A motorised slide has two parallel aluminium beds with a ball screw between them. The motor end locates the screw. Design the plate at the other end. Heights count from the mounting surface, sideways sizes from the slide's centreline.

- Beds: 20 mm wide and 35 mm high, centred 94 mm to each side, with M5 threads in their ends at 9 and 26 mm.
- Screw: axis 37.5 mm to one side, 31 mm up, about 630 mm long. It ends in a sealed bearing, 22 mm outside and 6 mm wide, and must be free to lengthen as it warms by 40 K.
- Two leads, 7 and 4 mm thick, enter 37.5 mm to the other side at the same height.
- A moving table passes over, 63 mm up.
- The plate and its fasteners may add 12 mm to the slide's length.
- 200 a year.

One flat plate can tie the beds together, carry the bearing and let the leads in. It measures 208 x 62: as wide as the beds, and 1 below the passing table.

The bearing must slide lengthwise, since 630 of steel grows by 630 x 11.5e-6 x 40 = 0.3. Its hole is reamed to 22.03, a light sliding fit. The plate is 8 thick, so the 6 bearing has 1 to spare at each side. With low-headed M5 screws the total stays under 11.

Two screws into each bed, one above the other, stop the plate from tilting. A 20 hole opposite the screw passes both leads. On bare metal rims they can chafe through, so it is lined with a rubber grommet for a hole of 20 in a wall of 8: with a bore of 17 it still passes both, which measure 7 + 4 = 11 side by side. Its lip stands out by 1.5, less than the screws' heads, so it adds nothing to the length.

The outline is laser-cut from 6061, the holes are drilled and only the bearing's seat is reamed, so there is little machining. Anodising protects it from dust and damp.

The model, in CadQuery:

```python
"""Idle plate."""

import cadquery as cq

CLEAR = {3: 3.4, 4: 4.5, 5: 5.5, 6: 6.6, 8: 9, 10: 11, 12: 13.5}
SLIDE_W = 208
BED_W = 20
END_T = 8
END_H = 62
BED_Y = (SLIDE_W - BED_W) / 2
BED_END_Z = (9, 26)
SCREW_Y = 37.5
SCREW_Z = 31
IDLE_D = 22

END_SCREWS = [(y, z) for y in (-BED_Y, BED_Y) for z in BED_END_Z]


def end_plate():
    """Drawn in the xy plane: x across the slide, y up."""
    return (
        cq.Workplane("XY")
        .box(SLIDE_W, END_H, END_T, centered=(True, False, False))
        .edges("|Z")
        .fillet(2)
        .faces(">Z")
        .workplane(origin=(0, 0, 0))
        .pushPoints(END_SCREWS)
        .hole(CLEAR[5])
    )


def make_idle_plate():
    return (
        end_plate()
        .faces(">Z")
        .workplane(origin=(0, 0, 0))
        .pushPoints([(SCREW_Y, SCREW_Z)])
        .hole(IDLE_D + 0.03)  # the bearing floats in it
        .faces(">Z")
        .workplane(origin=(0, 0, 0))
        .pushPoints([(-SCREW_Y, SCREW_Z)])
        .hole(20)  # cable way, lined with a rubber grommet of bore 17
    )


result = make_idle_plate()
```
